Each pole of a two-pole circuit breaker shows its state in a front window, and this part is the green "off" mark that hides a red one behind it. Measured from the window's centre and the front wall's inner face, a 1.7 mm stud on the contact carrier stands 3.7 mm behind and 6.3 above when off, 2.5 behind and 9.7 above when on, and 2.8 behind and 8.4 above if the contacts have welded, when no green may show. The window is 2.5 mm high and ends 8 mm from the pole's side face, the stud lies 6.2 to 9.2 mm from that face, a vertical track 1.3 mm deep runs behind the front wall at 2 to 3.6 mm from the side face, and the red mark comes within 2 mm of the front wall; an arc burns in the same case, and we need 400,000 a year.

The hard case is the welded one: the stud has then risen only 2.1 mm from off, and the window is 2.5 mm high. A level slot would leave about 0.4 mm of green in view. I slant the slot 40° down toward the front, so the stud's forward travel adds lift: 2.9 mm when welded, and 4.4 mm when on. But the stud has 0.1 mm of play on each side in the slot, and the plate 0.1 mm in front of it. The flag's weight takes up both, so it hangs about 0.2 mm low. With a 30° slot, and the plate's lower edge drawn 0.1 mm below the window, about 0.15 mm of green would show when welded. So I also draw that edge 0.2 mm higher. With the play taken up, the green then clears the window by about 0.25 mm when welded, yet still fills it when off. So small a margin has to be tested.

The plate is 1 mm thick and runs in the 1.3 mm track. It is 6.9 mm wide, which takes it 1 mm past the window's inner end, and its lower edge hangs 0.1 mm below the window when off. The slot is 1.85 mm wide for the 1.7 mm stud. When on, the boss round the slot comes up close to a rivet's boss in the case, so its wall is only 0.7 mm thick: that leaves 0.3 mm between them, where a 0.9 mm wall would leave 0.1 mm, less than the flag's play.

It is injection moulded in flame-retardant PA6, which slides well and can be coloured green. The slot runs straight through in the direction of draw, so the mould needs no slide. The gate is on the back of the boss round the slot, which touches nothing; at the lower end its stub would hang into the window when the contacts have welded.

The part in OpenSCAD (millimetres):

```openscad
// Flag. The carrier's stud runs in a slanted eye, which lifts the flag by 4.4.
// Drawn in place, when off: X forward from the back of the case, Y up from its bottom, Z inward from the pole's side face.
// The window's centre is at Y = 44, and the front wall's inner face at X = 64.7.

$fn = 96;

FRONT = 66.5;
FLOOR = 2;
WALL = 1.8;
DRAFT = 0.5;
PAD = 3.6;
WINDOW_Y = 44;
WINDOW_H = 2.5;
PIVOT = [50.5, 56];
CATCH_PIN = [11.7, -2.3];
FLAG_TOP = 9;
STUD_D = 1.7;
OPEN = -17.5;
FLAG_SLANT = -40;
eps = 0.01;

function turned(point, angle) = [
    point.x * cos(angle) - point.y * sin(angle),
    point.x * sin(angle) + point.y * cos(angle)
];

CATCH_OPEN = PIVOT + turned(CATCH_PIN, OPEN);
FRONT_IN = FRONT - WALL;

x = FRONT_IN - 0.1;
way = turned([1, 0], FLAG_SLANT);
plate_min = [x - 1, WINDOW_Y - WINDOW_H / 2 + 0.1];  // its play lets it hang 0.2 lower
plate_max = [x, CATCH_OPEN.y + 0.4];
eye = [CATCH_OPEN - way * 0.2, CATCH_OPEN + way * 1.9];  // the stud travels 1.6 along it
root = PAD + 0.1;
bottom = FLOOR + 0.1;

// Walls over 3 high get draft: a rib narrows toward its tip, a pocket widens.
module bar(ends, width, z0, z1, draft) {
    hull()
        for (p = ends)
            translate([p.x, p.y, z0])
                cylinder(h = z1 - z0,
                         r1 = width / 2 + (z0 - root) * tan(draft),
                         r2 = width / 2 + (z1 - root) * tan(draft));
}

// Straight below the root, drafted above it.
module plate() {
    size = plate_max - plate_min;
    middle = (plate_min + plate_max) / 2;
    inset = 2 * (FLAG_TOP - root) * tan(DRAFT);
    translate([middle.x, middle.y, 0])
        hull() {
            translate([0, 0, bottom])
                linear_extrude(root - bottom)
                    square(size, center = true);
            translate([0, 0, root])
                linear_extrude(FLAG_TOP - root,
                               scale = [1 - inset / size.x, 1 - inset / size.y])
                    square(size, center = true);
        }
}

difference() {
    union() {
        plate();
        bar(eye, STUD_D + 1.5, root, FLAG_TOP, -DRAFT);  // slim, to clear a rivet's boss when on
    }
    bar(eye, STUD_D + 0.15, root - eps, FLAG_TOP + eps, DRAFT);
}
```
